- Job: the core of a driven roller that pulls a conveyor-type belt under a floor robot.
- Two hubs enter its ends. Each has a spigot of 50.58 mm diameter, 10 mm long with a 1 mm lead; their shoulders stand 162 mm apart, 81 mm either side of the middle.
- A rubber sleeve of 54.1 mm bore is glued over the full length and makes the roller 60 mm across.
- Torque: 10 N m in use, 12 N m at peak, brought in by the hubs.
- Surroundings: damp sand and cement dust.
- Quantity: 600 a year.

The tube has to pass 12 N m from the hubs to the rubber without pins or screws under the sleeve. A press fit does that.

I take 6061 tube, 54 mm outside with a 2 mm wall, saw it to 162 mm and bore both ends to 50.5 mm. That gives 0.08 mm of interference and leaves 1.75 mm of wall. The hoop stress is about 70,000 × 0.08 / 50.5 = 110 MPa, well below yield. At a friction of 0.15 each end can hold roughly 38 N m, so one hub alone would carry the peak.

The seats are 12 mm deep for 10 mm spigots, so the hubs stop on their shoulders and not on the seat's floor. A 0.5 mm lead-in starts them straight. The outside leaves 0.05 mm all round for glue.

The part in CadQuery (millimetres):

```python
"""Drive tube."""

import cadquery as cq

LEAD_IN = 0.5
V_FOOT = 84
V_PLAY = 1
ROLLER_D = 60
ROLLER_L = 190
PLUG_L = 24
PLUG_RIM = 2
TUBE_HALF = V_FOOT - V_PLAY - PLUG_RIM
SLEEVE_T = 3
DRIVE_BORE = 50.5


def half_section(points):
    """Half the section of a round piece, as (diameter, z) corners."""
    return cq.Workplane("XZ").polyline([(d / 2, z) for d, z in points]).close()


def both_ends(points):
    return [*points, *[(d, -z) for d, z in points[::-1]]]


d = ROLLER_D - 2 * SLEEVE_T
wall = 2
seat = DRIVE_BORE

floor = ROLLER_L / 2 - PLUG_L - 2
tube = half_section(
    both_ends(
        [
            (d, TUBE_HALF),
            (seat + 2 * LEAD_IN, TUBE_HALF),
            (seat, TUBE_HALF - LEAD_IN),
            (seat, floor),
            (d - 2 * wall, floor),
        ]
    )
).revolve(360, (0, 0), (0, 1))

result = tube
```
